- Joins the front ends of two risers under a small sliding stage, and holds the stage's motor and end stop.
- Datum: top of the base, midway between the risers.
- Risers: 20 mm wide, 36 mm high, at x ±80. Each has M5 threads in its front face at heights 9 and 27.
- Motor: NEMA 17, 42.3 mm square, spigot 22 x 2 mm, M3 threads on a 31 mm square. Axis at x -46, height 23; the motor stands in front and its screw points back.
- Stage: underside at height 49, moving 4.5 mm each way, front to back. A slot 14 mm long in it, at x 0 and in mid-travel centred 4 mm in front of the risers' front faces, takes a 5 mm stop pin, which should reach height 58.
- Load on the pin: 245 N from a stalled motor.
- Yearly need: 200. Some damp from cleaning.

One flat plate does all three jobs. It is milled from 6061-T6, 180 x 45 x 8 mm, and anodised. Its length matches the risers' outer faces.

It stands 1 mm above the base, so it seats on the risers and not on the floor, and ends 3 mm below the stage.

The motor is centred by a 22.1 mm hole. Its M3 screws come from the back, through the plate into the motor's face; the M5 screws to the risers come from the front.

The stop pin is a plain 5 x 24 mm dowel, pressed 12 mm deep into a 4.98 mm hole in the top edge. Half of it stands out and reaches height 58. The hole leaves 1.5 mm of plate on either side, the thinnest place in the part. A thinner plate would leave even less behind the pin, which is pushed in just that direction.

CAD program (OpenSCAD, mm):

```openscad
// Cross plate. Joins the risers, and carries the cross motor and the stage's stop pin.
// Drawn about the middle of its lower edge, 1 mm above the top of the base; the front is at -y.
// Heights in the machine's frame count from under the feet, 19 mm below the top of the base.

$fn = 96;
eps = 0.01;

function pair(half, about = 0) = [about - half, about + half];

FOOT_H = 4;
PLINTH_T = 15;
FLOOR = FOOT_H + PLINTH_T;
CROSS_MOTOR_PILOT = 22;
CROSS_MOTOR_HOLES = 31;
RISER_X = 80;
RISER_W = 20;
RISER_L = 96;
CROSS_T = 8;
CROSS_H = 45;
STOP_D = 5;
STOP_L = 24;
STOP_PRESS = 0.02;
CROSS_AT = [0, -(RISER_L + CROSS_T) / 2, FLOOR + 1];
CROSS_MOTOR_AT = [-46, CROSS_AT.y - CROSS_T / 2, 42];
CLEARANCE_3 = 3.4;
CLEARANCE_5 = 5.5;
DRILL_POINT = 0.3;

// A hole through the plate's thickness, placed in the machine's frame
module through(x, z, d) {
    translate([x - CROSS_AT.x, 0, z - CROSS_AT.z])
        rotate([90, 0, 0])
            cylinder(d = d, h = CROSS_T + 2 * eps, center = true);
}

// A blind hole down from z = 0, with the drill's point below its depth
module stop_pin_hole() {
    r = (STOP_D - STOP_PRESS) / 2;
    depth = STOP_L / 2;
    rotate_extrude()
        polygon([
            [0, -depth - DRILL_POINT * STOP_D],
            [r, -depth],
            [r, eps],
            [0, eps]
        ]);
}

difference() {
    translate([-(2 * RISER_X + RISER_W) / 2, -CROSS_T / 2, 0])
        cube([2 * RISER_X + RISER_W, CROSS_T, CROSS_H]);

    through(CROSS_MOTOR_AT.x, CROSS_MOTOR_AT.z, CROSS_MOTOR_PILOT + 0.1);

    translate([0, 0, CROSS_H])
        stop_pin_hole();

    // Cross plate screws
    for (x = pair(RISER_X), z = pair(9, 37))
        through(x, z, CLEARANCE_5);

    // Cross motor screws
    for (x = pair(CROSS_MOTOR_HOLES / 2, CROSS_MOTOR_AT.x),
         z = pair(CROSS_MOTOR_HOLES / 2, CROSS_MOTOR_AT.z))
        through(x, z, CLEARANCE_3);
}
```
